- Loose cover of an aquarium, holding lamp and feeding flap. A 10 N finger may sink it 2 mm.
- Datum: centre of the top face; z up, y to the rear.
- Rim: opening 583 x 283 mm, 9 mm ledge at z = -12. Two notches through its rear, 26 mm wide at x = ±255, floor at z = -7.5, let cables out.
- Lamp: stiff aluminium bar along x. Flange 550 x 44 mm on the lid; body 34 mm wide, 20 deep; with caps and screws it reaches x = ±248. Cable gland, 13 mm across, to x = 268. Barbs 1 mm proud along both flanks, upper faces at z = -18; a second pair, equally proud, at z = -2 to 0 centres it in the slot.
- Flap: 86 mm wide, y = -135 to -55, 2.5 thick, flush. Pins 4.5 mm thick on y = -62, z = -5, ends at x = ±48. An 18 mm lip under its tail must stop it at 105 degrees. Pull 20 N.
- A 3.5 mm lamp cord leaves at the rear, x = 260. Other cables, and 22 mm hoses if wanted, also leave there.
- Wet air. 20,000 a year.

The lamp's slot, 499 x 36.6 mm, nearly cuts the lid in two, so the lamp has to be its backbone. Eight hooks along the slot reach 0.9 mm over the barbs. Pressed down, the slot's edges hang on the aluminium; turned over, the lamp stays in. Ribs down to z = -18 stiffen the slot and hatch. The sinkage still has to be tested.

It is one ABS moulding, 2.5 mm thick, 580.6 x 280.6 mm, with a 12 mm edge wall standing on the ledge.

The flap's pins drop into open cradles. A spring arm snaps over each pin's end by 1.2 mm. At 20 mm long and 2 mm thick it strains 1.5 x 2 x 1.2 / 20² = 0.9 %. A front ledge holds the flap flush, and two tabs catch its lip.

Two forks pinch the lamp's cord. Two rear notches, 26 mm wide, pass cables. Each lies in a sunk field, 48 mm wide, that marks how far the buyer may cut for hoses.

The model, in FreeCAD:

```python
"""Lid."""

import FreeCAD as App
import Part
from FreeCAD import Vector
from math import cos, radians, sin, tan

WIDTH = 610
DEPTH = 310
WALL, RIB, DRAFT, ROOT = 2.5, 1.5, 1, 1  # mouldings; ROOT rounds their inside corners
RIM_TOP = 13.5
LID_H = 12
LID_PLAY = 1.2
OPENING_L, OPENING_W = WIDTH - 2 * RIM_TOP, DEPTH - 2 * RIM_TOP
LID_L, LID_W = OPENING_L - 2 * LID_PLAY, OPENING_W - 2 * LID_PLAY
NOTCH_X, NOTCH_W, NOTCH_L, NOTCH_R = 255, 26, 28, 8
KNOCKOUT_W, KNOCKOUT_L, KNOCKOUT_DEEP = 48, 48, 0.5
FLAP_W, FLAP_PLAY, TAIL_PLAY = 86, 0.7, 1.3
FLAP_Y, FLAP_L, FLAP_TAIL = -62, 73, 7  # its pivot, and its length before and behind it
HATCH_X = FLAP_W / 2 + FLAP_PLAY
PIN_D, PIN_L, PIN_PLAY, FLAP_OPEN = 4.5, 5, 0.2, 105
PIN_DROP = 2.5
KEEPER_L, KEEPER_T, KEEPER_NOSE = 20, 2, 1.4  # a spring arm of the lid snaps over each pin's end
KEEPER_X = FLAP_W / 2 + PIN_L + PIN_PLAY
HEEL_H, HEEL_T = 18, 3  # a lip under the flap's tail swings up against two tabs of the lid
HEEL_TIP = FLAP_TAIL - HEEL_T + HEEL_H * tan(radians(DRAFT))
CATCH_T = PIN_DROP + HEEL_TIP * sin(radians(FLAP_OPEN)) + (HEEL_H - PIN_DROP) * cos(radians(FLAP_OPEN))
CATCH_L, CATCH_W, CATCH_Y = 11, 16, FLAP_Y - 21  # the tabs
BODY_L = 480
BODY_W = 34
BODY_H = 20
BARB, BARB_H = 1, 2  # on each flank of the lamp: the lid's hooks stand on the lower one, the upper one centres it
END_BOND = 3
CORD_D = 3.5
GLAND_GRIP = 10
GLAND_L = 15
GLAND_END = BODY_L / 2 + END_BOND + GLAND_GRIP + GLAND_L
SLOT_END, SLOT_PLAY = 4, 0.3  # room for the caps' screw heads, and beside the barbs
SLOT_L, SLOT_W = BODY_L + 2 * (END_BOND + WALL + SLOT_END), BODY_W + 2 * (BARB + SLOT_PLAY)
BAY_X, BAY_W = GLAND_END + 2, 15  # the slot runs on for the gland
LID_RIB_Y, LID_RIB_H, LEDGE_RIB_PITCH = SLOT_W / 2 + 4.5, 18, 18  # ribs under the lid
HOOK_W, HOOK_T, HOOK_TAPER = 14, 1.6, 0.3  # eight hooks hold the lamp in and hang the slot's edges on it
HOOK_XS, HOOK_Z = (-150, -50, 50, 150), BARB_H + SLOT_PLAY - BODY_H
CLIP_X, CLIP_YS, CLIP_Z = NOTCH_X + 5, (55, 85), -6  # two forks pinch the cord under the lid
BOTH = (-1, 1)

ORIGIN, X, Y, Z = Vector(0, 0, 0), Vector(1, 0, 0), Vector(0, 1, 0), Vector(0, 0, 1)


def wedge(w, d, h, dx, dy):
    """A block of w x d whose sides lean in by dx and dy over its height."""
    x, y = w / 2, d / 2
    block = Part.makeWedge(-x, 0, -y, dy - y, dx - x, x, h, y, y - dy, x - dx)
    return block.rotated(ORIGIN, X, 90)


def drafted(w, d, z0, z1, r=0, at=((0, 0),), taper=DRAFT):
    """Blocks of w x d at z0 that narrow toward z1."""
    h = abs(z1 - z0)
    inset = h * tan(radians(taper))
    if r:
        corners = [
            Part.makeCone(r, r - inset, h, ORIGIN, Z, 90)
            .rotated(ORIGIN, Z, angle)
            .translated(Vector(sx * (w / 2 - r), sy * (d / 2 - r), 0))
            for angle, sx, sy in ((0, 1, 1), (90, -1, 1), (180, -1, -1), (270, 1, -1))
        ]
        cross = wedge(w - 2 * r, d, h, 0, inset)
        block = wedge(w, d - 2 * r, h, inset, 0).multiFuse([cross] + corners).removeSplitter().Solids[0]
    else:
        block = wedge(w, d, h, inset, inset)
    if z1 < z0:
        block = block.rotated(ORIGIN, X, 180)
    return [block.translated(Vector(x, y, z0)) for x, y in at]


def cutout(x, y, length, width, r=0):
    """A block through the lid's plate, from its corner at x, y."""
    block = Part.makeBox(length, width, WALL, Vector(x, y, -WALL))
    if r:
        block = block.makeFillet(r, [e for e in block.Edges if e.BoundBox.ZLength > WALL / 2])
    return block


def rectangle(w, d, y, z):
    """A wire of w x d around x = 0 and y."""
    corners = [(-w / 2, y - d / 2), (w / 2, y - d / 2), (w / 2, y + d / 2), (-w / 2, y + d / 2)]
    return Part.makePolygon([Vector(px, py, z) for px, py in corners + corners[:1]])


NOTCHES = [(s * NOTCH_X, OPENING_W / 2) for s in BOTH]


def hook():
    """Hangs from the slot's rear edge and leans in over the lamp's barb."""
    tip_t = HOOK_T - HOOK_TAPER
    root = rectangle(HOOK_W, HOOK_T, SLOT_W / 2 + HOOK_T / 2, -WALL)
    tip = rectangle(HOOK_W - 2 * HOOK_TAPER, tip_t, BODY_W / 2 + 0.1 + tip_t / 2, HOOK_Z)
    return Part.makeLoft([root, tip], True, True)


def cradles():
    """The room that the flap's pins drop into, across both walls of the hatch."""
    r = PIN_D / 2 + PIN_PLAY
    x, z = -HATCH_X - WALL, -WALL - PIN_DROP
    front, rear = Vector(x, FLAP_Y - r, z), Vector(x, FLAP_Y + r, z)
    bottom = Part.Arc(front, Vector(x, FLAP_Y, z - r), rear).toShape()
    sides = Part.makePolygon([rear, Vector(x, FLAP_Y + r, 0), Vector(x, FLAP_Y - r, 0), front])
    return Part.Face(Part.Wire([bottom] + sides.Edges)).extrude(Vector(-2 * x, 0, 0))


hatch_front, hatch_rear = FLAP_Y - FLAP_L - FLAP_PLAY, FLAP_Y + FLAP_TAIL + TAIL_PLAY
edge_y, keeper_y, slit = (LID_W - WALL) / 2, FLAP_Y - 3, KEEPER_NOSE + 0.2

cavity = drafted(LID_L - 2 * WALL, LID_W - 2 * WALL, -LID_H, -WALL, r=2)[0]
ceiling = max(cavity.Faces, key=lambda face: face.CenterOfMass.z)
cavity = cavity.makeFillet(ROOT, ceiling.Edges)
lid = drafted(LID_L, LID_W, -LID_H, 0, r=4)[0].cut(cavity)

# Ribs beside slot and hatch; their ends are shallower, to clear the cord and the rim's ledge
for short, depth in ((0, LID_H - WALL), (25, LID_RIB_H)):
    lid = lid.fuse(
        drafted(LID_L - WALL - 2 * short, RIB, -WALL, -depth, at=[(0, s * LID_RIB_Y) for s in BOTH], taper=0.5)
        + drafted(WALL, edge_y - short - LID_RIB_Y, -WALL, -depth, taper=0.5,
                  at=[(s * (HATCH_X + WALL / 2), (short - edge_y - LID_RIB_Y) / 2) for s in BOTH])
    ).removeSplitter()

hooks = [hook(), hook().mirror(ORIGIN, Y)]
lid = lid.fuse([h.translated(Vector(x, 0, 0)) for x in HOOK_XS for h in hooks])

# Ledge, tabs and keepers for the flap; two slits set each keeper free
lid = lid.fuse(
    drafted(FLAP_W / 2, 8, -WALL, -WALL - 2, at=[(0, hatch_front)])
    + drafted(RIB, 7.5, -WALL, 1 - LID_H, at=[(n * LEDGE_RIB_PITCH, hatch_front) for n in (-1, 0, 1)])
    + drafted(CATCH_L + 2, CATCH_W, -WALL, -WALL - CATCH_T, r=1,
              at=[(s * (HATCH_X + 1 - CATCH_L / 2), CATCH_Y) for s in BOTH])
    + drafted(KEEPER_T, -keeper_y - LID_RIB_Y, -WALL, -WALL - PIN_DROP - PIN_D / 2,
              at=[(s * (KEEPER_X + KEEPER_T / 2), (keeper_y - LID_RIB_Y) / 2) for s in BOTH])
).removeSplitter()
keeper = cutout(KEEPER_X, keeper_y, KEEPER_T, 2 * KEEPER_L)
slits = cutout(
    HATCH_X + WALL,
    keeper_y - slit,
    KEEPER_X + KEEPER_T + slit - HATCH_X - WALL,
    FLAP_Y + KEEPER_L - keeper_y + slit,
).cut(keeper)
slot = cutout(-SLOT_L / 2, -SLOT_W / 2, SLOT_L, SLOT_W, r=1)
bay = cutout(0, -BAY_W / 2, BAY_X, BAY_W, r=3)
hatch = cutout(-HATCH_X, hatch_front, 2 * HATCH_X, hatch_rear - hatch_front)
lid = lid.cut([slits, slits.mirror(ORIGIN, X)]).cut(slot.fuse(bay)).cut(hatch).cut(cradles())

# the keepers' noses, with their lead-in
profile = [(KEEPER_X, 0), (KEEPER_X - KEEPER_NOSE, 0.5 - WALL), (KEEPER_X - KEEPER_NOSE, -WALL), (KEEPER_X, -WALL)]
outline = Part.makePolygon([Vector(x, FLAP_Y - PIN_D / 2, z) for x, z in profile + profile[:1]])
nose = Part.Face(outline).extrude(Vector(0, PIN_D, 0))
clips = [(CLIP_X, y) for y in CLIP_YS]
lid = (
    lid.fuse([nose, nose.mirror(ORIGIN, X)])
    .fuse(drafted(CORD_D + 2 * WALL, RIB, -WALL, CLIP_Z - 5, at=clips))
    .cut(drafted(CORD_D - 0.2, 2 * RIB, CLIP_Z - 5, -WALL, at=clips, taper=0.5))
)

# Cable notches, each in a sunk field that marks how far it may be cut out for hoses
lid = lid.cut(drafted(KNOCKOUT_W, 2 * KNOCKOUT_L, 0, -KNOCKOUT_DEEP, r=NOTCH_R, at=NOTCHES))
lid = lid.cut(drafted(NOTCH_W, 2 * NOTCH_L, 0, -LID_H, r=NOTCH_R, at=NOTCHES))

result = lid.removeSplitter()
Part.show(result)
```
